Between a servo motor and the bed of a linear axis, this piece holds the motor in line with a ball screw within 0.05 mm and closes the end of the housing, up to the cover's top at z=91.5. Its inner face is x=0, with y from the centreline and z from the bed's sole: the bed has M4 threads at y=±80.5, z=52 and y=±78.5, z=10, the bearing housing offers 4 mm dowels at y=±39, z=34, standing 5 mm out, and sensor nuts must still enter slots in the bed's sides at z=37.5, from y=±79.5 outward. The 2.9 kg motor, 7.2 N m at peak, centres at z=50.5 with a 70 mm pilot, 3 high, and four M6 screws on a 90 circle at 45 degrees; its 35 mm shaft must fill a 25 mm coupling hub that starts at x=0. Yearly need: 400.

Alignment is the main demand, so the pilot bore and the two dowel holes are machined from the inner face in one set-up. The dowels tie the plate to the bearing housing, and the four M4 screws only hold it against the bed.

The plate is milled from 6061-T6, 10 mm thick. That leaves 35 - 10 = 25 mm of motor shaft, exactly the length of the hub, and gives the M6 motor screws enough metal for a thread.

The outline rises to z=91.5 to close the cover's end and starts 1 mm above the sole, so the plate never lifts the bed off its frame. A 7 mm notch in each side runs in to y=±78 and leaves the nut slots open. There is also a spare opening beside the motor.

The part in build123d (millimetres):

```python
"""Motor plate. Its inner face lies on x = 0."""

import math
from build123d import *

CLEAR = {3: 3.4, 4: 4.5, 5: 5.5, 6: 6.6, 8: 9}  # ISO 273 medium
DRILL_POINT = 118
REAM_STOCK = 0.2
REAM_RUNOUT = 1
PIN_END_PLAY = 0.5  # dowels are captive between two blind holes
LEAD_IN = 0.5  # chamfer at the mouth of a seat
AXIS_Z = 50.5
SOLE_Y = 80.7
RELIEF = 1
SIDE_Z0 = 12
SLOT_Z = 37.5
UPPER_END_SCREW, LOWER_END_SCREW = (80.5, 52), (78.5, 10)
END_SCREWS = [(s * y, z) for y, z in (UPPER_END_SCREW, LOWER_END_SCREW) for s in (-1, 1)]
TOP_Z = 91.5
PLATE_T, PLATE_Y = 10, 84.5
END_TOP_Y, END_SHOULDER, END_SIDE_Z = 45.5, (69, 85.7), 54
END_SHOULDER_R, END_FOOT_R = 5, 3
NOTCH_W, NOTCH_Y = 7, 78  # lets the nuts into the slots
WINDOW = [(-40, 71), (-48.5, 71), (-48.5, 48), (-44, 48), (-40, 56)]  # a spare opening beside the motor
WINDOW_R = 2.2
PLATE_PIN_D = 4
PLATE_PIN_IN = 5
PLATE_PIN_Y = 39
PLATE_PIN_Z = 34
MOTOR_PCD = 90
MOTOR_PILOT = 70
SIDES = (-1, 1)
AHEAD = (1, 0, 0)
BACK = (-1, 0, 0)


def facing(way, x, y, z):
    """A place whose z axis points that way, out of the work."""
    return Plane(origin=(x, y, z), z_dir=way).location


def both_halves(half):
    """The whole outline from its +y half."""
    return [*half, *[(-y, z) for y, z in reversed(half)]]


def vertices_at(sketch, *points):
    """The corners of a symmetric sketch at these points of its +y half, on both sides."""
    return [v for v in sketch.vertices() if any(math.dist((abs(v.X), v.Y), p) < 0.01 for p in points)]


def blind_hole(d, deep, core=None, beyond=0):
    """What a drill takes out below z = 0: d wide for deep, then the core size for a little more, then its point."""
    r = (core or d) / 2
    step = [(r, -deep), (r, -deep - beyond)] if core else []
    with BuildPart() as hole:
        with BuildSketch(Plane.XZ):
            Polygon((0, 0), (d / 2, 0), (d / 2, -deep), *step, (0, -deep - beyond - r / math.tan(math.radians(DRILL_POINT / 2))), align=None)
        revolve(axis=Axis.Z)
    return hole.part


def reamed(d, deep):
    return blind_hole(d, deep, d - REAM_STOCK, REAM_RUNOUT)


def end_corners(side_y):
    return [(SOLE_Y, RELIEF), (side_y, SIDE_Z0), (side_y, END_SIDE_Z), END_SHOULDER, (END_TOP_Y, TOP_Z)]


def plate_outline():
    with BuildSketch() as outline:
        Polygon(*both_halves(end_corners(PLATE_Y)), align=None)
        fillet(vertices_at(outline, END_SHOULDER), END_SHOULDER_R)
        fillet(vertices_at(outline, (SOLE_Y, RELIEF)), END_FOOT_R)
    return outline.sketch


def plate_window():
    with BuildSketch() as window:
        Polygon(*WINDOW, align=None)
        fillet(window.vertices(), WINDOW_R)
    return window.sketch


with BuildPart() as plate:
    with BuildSketch(Plane.YZ):
        add(plate_outline())
        with Locations(*[(s * PLATE_Y, SLOT_Z) for s in SIDES]):
            SlotOverall(2 * (PLATE_Y - NOTCH_Y), NOTCH_W, mode=Mode.SUBTRACT)
        with Locations(*END_SCREWS):
            Circle(CLEAR[4] / 2, mode=Mode.SUBTRACT)
        with Locations((0, AXIS_Z)):  # servo 80 input: pilot H7 and four M6
            Circle(MOTOR_PILOT / 2, mode=Mode.SUBTRACT)
            with PolarLocations(MOTOR_PCD / 2, 4, 45):
                Circle(6 / 2, mode=Mode.SUBTRACT)
    extrude(amount=PLATE_T, dir=BACK)
    chamfer(plate.edges().filter_by(GeomType.CIRCLE).group_by(SortBy.RADIUS)[-1], LEAD_IN)
    extrude(Plane.YZ * plate_window(), amount=PLATE_T, dir=BACK, mode=Mode.SUBTRACT)
    with Locations(*[facing(AHEAD, 0, s * PLATE_PIN_Y, PLATE_PIN_Z) for s in SIDES]):
        add(reamed(PLATE_PIN_D, PLATE_PIN_IN + PIN_END_PLAY), mode=Mode.SUBTRACT)

result = plate.part
```
